Copper wire is wound directly round the twelve teeth of a motor's stator, and something must carry it over the core's end face. That face is zero. The core's bore is 56 mm, and a 55 mm rotor turns in it; the frame round the core's ends is at least 89 mm inside. Teeth are 7.2 mm wide, and the slots reach from 29 to 40.7 mm along them, with 3 mm mouths. A needle lays 30 turns of 1.06 mm wire a tooth through the slots, and the turns pile up 4.7 mm at the end. Each slot has a 0.25 mm insulating liner, and after winding a wedge with a 0.5 mm head is pushed in from the end to shut its mouth; both stand 2.5 mm out of the core. Allow at least 2.5 mm of creepage from wire to core, at 200 V class and up to 155 °C. Both ends are covered, so 12,000 a year.

Twelve saddles and twice as many fences in one piece call for moulding. PPS with 40% glass keeps its shape at 155 °C under the wire's pull.

The base is a 2.5 mm plate with the core's own slots cut through it, which gives the creepage and leaves the needle's way open. It is 88 mm outside, at least 0.5 mm clear of the frame, and 56.2 mm inside, so it never stands into the bore.

On each tooth a saddle rises to 3.5 mm, with 1 mm corner radii for the wire to bend over. Fences at both ends of the saddle stand 8 mm high, against 8.2 mm at the top of the turns, and keep wire off rotor and frame. The inner fence is 6.8 mm wide, narrower than the tooth, so the needle can pass. The outer one has more room and is 14.4 mm wide. Both taper by 1 degree for release.

The model, in CadQuery:

```python
"""End insulator. It lies on the core's end, with a saddle on each tooth and fences that keep the turns off rotor, wedges and shell."""

import math
import cadquery as cq

TEETH = 12
STATOR_BORE = 56
TOOTH_W = 7.2
TOOTH_IN, TOOTH_OUT = 29, 40.7  # the slot's room along a tooth, from the axis
SLOT_MOUTH = 3
SLOT_R = 0.5
INSULATOR_OD = 88
INSULATOR_T = 2.5  # the creepage from the winding to the core's end
LINER_T = 0.25
WEDGE_T = 0.5
SADDLE_H = 3.5
FENCE_H, FENCE_T = 8, 1.3
COIL_PLAY = 0.05
COIL_IN = TOOTH_IN + LINER_T + WEDGE_T + COIL_PLAY


def polar(r, angle):
    return r * math.cos(math.radians(angle)), r * math.sin(math.radians(angle))


HALF_PITCH = 180 / TEETH


def on_flank(u, v):
    """A point beside a tooth (u along it, v across), seen from the middle of the slot, which lies on +X."""
    c, s = polar(1, HALF_PITCH)
    return u * c + v * s, v * c - u * s


def short_of_middle(u, gap):
    """How far across from the tooth's middle a point at u lies, that stays that gap short of the slot's middle."""
    c, s = polar(1, HALF_PITCH)
    return (u * s - gap) / c


def mirrored(side):
    """The corners on the slot's other side, on the way back."""
    return [(x, -y) for x, y in side[::-1]]


TIP_V = short_of_middle(TOOTH_IN, SLOT_MOUTH / 2)


def slot_cutter(height):
    """One slot with its mouth."""
    side = [(STATOR_BORE / 2 - 2, -SLOT_MOUTH / 2), on_flank(TOOTH_IN, TIP_V), on_flank(TOOTH_IN, TOOTH_W / 2), on_flank(TOOTH_OUT, TOOTH_W / 2)]
    return (
        cq.Workplane("XY")
        .polyline([*side, on_flank(TOOTH_OUT, short_of_middle(TOOTH_OUT, 0)), *mirrored(side)])
        .close()
        .extrude(height)
        .edges("|Z")
        .filter(lambda e: abs(e.Center().y) > SLOT_MOUTH or abs(e.Center().y) < 0.01)
        .fillet(SLOT_R)
    )


def slotted_ring(outer_d, inner_d, height):
    slot = slot_cutter(height).val()
    return (
        cq.Workplane("XY")
        .circle(outer_d / 2)
        .circle(inner_d / 2)
        .extrude(height)
        .polarArray(0, HALF_PITCH, 360, TEETH)
        .eachpoint(lambda loc: slot.moved(loc), combine="cut")
    )


fence = COIL_IN - COIL_PLAY - FENCE_T / 2
saddle = (
    cq.Workplane("YZ", origin=(fence, 0, 0))
    .center(0, SADDLE_H / 2)
    .rect(TOOTH_W, SADDLE_H)
    .extrude(TOOTH_OUT + FENCE_T / 2 - fence)
    .edges("|X and >Z")
    .fillet(SADDLE_H - INSULATOR_T)
)
inner_fence = (
    cq.Workplane("XY", origin=(fence, 0, INSULATOR_T))
    .placeSketch(cq.Sketch().rect(FENCE_T, TOOTH_W - 0.4).vertices().fillet(0.4))
    .extrude(FENCE_H - INSULATOR_T, taper=1)
)
outer_fence = (
    cq.Workplane("XY", origin=(TOOTH_OUT + FENCE_T / 2, 0, INSULATOR_T))
    .placeSketch(cq.Sketch().rect(FENCE_T, 2 * TOOTH_W).vertices().fillet(0.4))
    .extrude(FENCE_H - INSULATOR_T, taper=1)
)
tooth = saddle.union(inner_fence).union(outer_fence).val()

result = (
    slotted_ring(INSULATOR_OD, STATOR_BORE + 0.2, INSULATOR_T)
    .polarArray(0, 0, 360, TEETH)
    .eachpoint(lambda loc: tooth.moved(loc), combine=True)
)
```
